The cook turns this piece on a pressure cooker's lid to choose vent, low or high. Heights are from the lid's top; angles from the long grip, anticlockwise from above.
- It turns round a fixed tower, 24 mm across at its foot, 23.6 mm at its top and up to height 30, on a deck at 11.5. The deck is level out to radius 50, then falls as a dome of radius 312.5 to height 8.2 at radius 67.
- A bush inside the tower has two opposite fins, 3 mm wide with tops rounded to a radius of 1.4 mm, that reach out to radius 15 at ±90°. Springs push them up with up to 6 N. Their tops must stand at 27.5 at vent, 2.2 lower at low and 5.2 lower at high.
- The settings lie 32° apart, anticlockwise from vent to high. A 4 mm sprung ball in the deck, at radius 30 and -70°, must hold each one.
- A fixed sleeve, radius 15.9 to 17.8, comes down to 14.2 and takes the upward thrust.
- The cook's hold passes out through a slot under a rim of about 51 mm radius. It stands at -136° at vent, and the slot's ends stop it.
- Warm, damp surroundings; 100,000 a year.

One moulding in PA6-GF30 does the whole job: hub, cams, detent plate and tab. The glass fibre keeps the cams stiff and the nylon slides well.

The hub has 0.25 mm of play all round on the tower. Two cams are cut in it from below, one for each fin, so the push is even. Each is level for 3° either side of a setting, so the springs can't turn the selector back from there. The ramps between climb 20° and 26°, which a finger turns easily.

A 2.5 mm plate lies 0.2 mm above the deck, and its top bears on the sleeve. A fan of it reaches radius 35 and has three 2.8 mm holes, 32° apart. The 4 mm ball drops part way into them and clicks.

The tab leaves through the slot and stands up outside the rim, from radius 52 to 67. It is 11 mm wide at its foot, narrows to a point at height 22.5, and is hollow from below to keep its walls even.

The model, in CadQuery:

```python
"""Selector."""

from math import cos, radians, sin, sqrt
import cadquery as cq

WALL = 2.5
PLAY = 0.2
DECK_Z = 11.5
DECK_DOME = dict(apex=15.5, radius=312.5, flat=DECK_Z)
TAB_AT, SETTINGS, CAM_DROPS, DWELL = -136, (0, 32, 64), (0, 2.2, 5.2), 3
TAB_FROM, TAB_TO, TAB_W, TAB_TOP = 52, 67, 11, 22.5
TOWER_D, HUB_T, HUB_TOP, FLANGE_R = 24, 3, 31, 19
DETENT_R = 30
DETENT_AT = -70
DETENT_HOLE = 2.8
BUSH_TOP = 27.5


def polar(r, angle):
    return r * cos(radians(angle)), r * sin(radians(angle))


def sector(plane, r, start, span):
    return (
        plane.moveTo(0, 0)
        .lineTo(*polar(r, start))
        .threePointArc(polar(r, start + span / 2), polar(r, start + span))
        .close()
    )


def dome_z(r, apex, radius, flat):
    return min(apex - radius + sqrt(radius**2 - r**2), flat)


def dome(apex, radius, flat, grow=0, reach=190):
    """All that lies under a spherical crown with a flat in its middle; grow moves its faces outward."""
    apex, radius, flat = apex + grow, radius + grow, flat + grow
    flat_r = sqrt(radius**2 - (flat - apex + radius) ** 2)
    middle = (flat_r + reach) / 2
    return (
        cq.Workplane("XZ")
        .moveTo(0, flat)
        .lineTo(flat_r, flat)
        .threePointArc(
            (middle, dome_z(middle, apex, radius, flat)),
            (reach, dome_z(reach, apex, radius, flat)),
        )
        .lineTo(reach, -60)
        .lineTo(0, -60)
        .close()
        .revolve(360, (0, 0, 0), (0, 1, 0))
    )


def cam_notch():
    """The room under one face cam, for the fin that points along +y; the cam is level at each setting."""
    reach = TOWER_D / 2 + PLAY + HUB_T + 0.6
    (vent, low, high), (_, low_drop, high_drop) = SETTINGS, CAM_DROPS
    steps = [(vent - 9, 0), (vent + DWELL, 0), (low - DWELL, low_drop), (low + DWELL, low_drop), (high - DWELL, high_drop), (high + 9, high_drop)]
    wires = []
    for (a, drop), lean in zip(steps, (-0.25, 0, 0, 0, 0, 0.25)):
        inner, outer, top = TOWER_D / 2 - 2, reach + 0.6, BUSH_TOP - drop
        points = [(lean, inner, DECK_Z), (lean, outer, DECK_Z), (0, outer, top), (0, inner, top)]
        wire = cq.Wire.makePolygon([cq.Vector(*p) for p in points], close=True)
        wires.append(wire.moved(cq.Location(cq.Vector(0, 0, 0), cq.Vector(0, 0, 1), -a)))
    return cq.Workplane(obj=cq.Solid.makeLoft(wires, True))


def tab_body(inset):
    """The tab's tapered block along +x, with its sides moved inward by inset."""
    sections = []
    for z, length, width in ((DECK_Z - 4, TAB_TO - TAB_FROM, TAB_W + 0.4), (low + WALL, TAB_TO - TAB_FROM - 2.5, TAB_W),
                             (TAB_TOP - 2.2 * inset, 5 + 1.6 * inset, 3.5 + 1.4 * inset)):
        section = cq.Sketch().rect(length - 2 * inset, width - 2 * inset).vertices().fillet(1)
        x = TAB_FROM + length / 2 + (z - DECK_Z) * 0.02
        sections.append(section.moved(cq.Location(cq.Vector(x, 0, z))))
    return cq.Workplane("XY").placeSketch(*sections).loft(ruled=True)


low, bore = DECK_Z + PLAY, TOWER_D / 2 + PLAY
base = cq.Workplane("XY", origin=(0, 0, low))

# Hub with two face cams, and a plate with the detent's seats
arm = (
    cq.Workplane("XY", origin=(0, 0, low))
    .rect(TAB_FROM + 1, TAB_W, centered=(False, True))
    .extrude(WALL)
    .rotate((0, 0, 0), (0, 0, 1), TAB_AT)
)
quadrant = sector(base, DETENT_R + 5, TAB_AT, DETENT_AT - TAB_AT + 9).extrude(WALL)
seats = (
    cq.Workplane("XY", origin=(0, 0, low))
    .pushPoints([polar(DETENT_R, DETENT_AT - a) for a in SETTINGS])
    .circle(DETENT_HOLE / 2)
    .extrude(WALL)
)
plate = (
    cq.Workplane("XY", origin=(0, 0, low))
    .circle(FLANGE_R)
    .extrude(WALL)
    .union(quadrant)
    .union(arm)
    .cut(seats)
)
foot = cq.Vector(0, 0, low)
hub = cq.Solid.makeCone(bore + HUB_T, bore + HUB_T - 0.2, HUB_TOP - low, foot)
hub_bore = cq.Solid.makeCone(bore + 0.05, bore - 0.13, HUB_TOP - low, foot)
notch = cam_notch()
selector = (
    plate.union(hub)
    .cut(hub_bore)
    .cut(notch)
    .cut(notch.rotate((0, 0, 0), (0, 0, 1), 180))
)

# The pointed tab, cored from below
tab = (
    tab_body(0)
    .cut(tab_body(2))
    .rotate((0, 0, 0), (0, 0, 1), TAB_AT)
    .cut(dome(**DECK_DOME, grow=PLAY))
)

result = selector.union(tab)
```
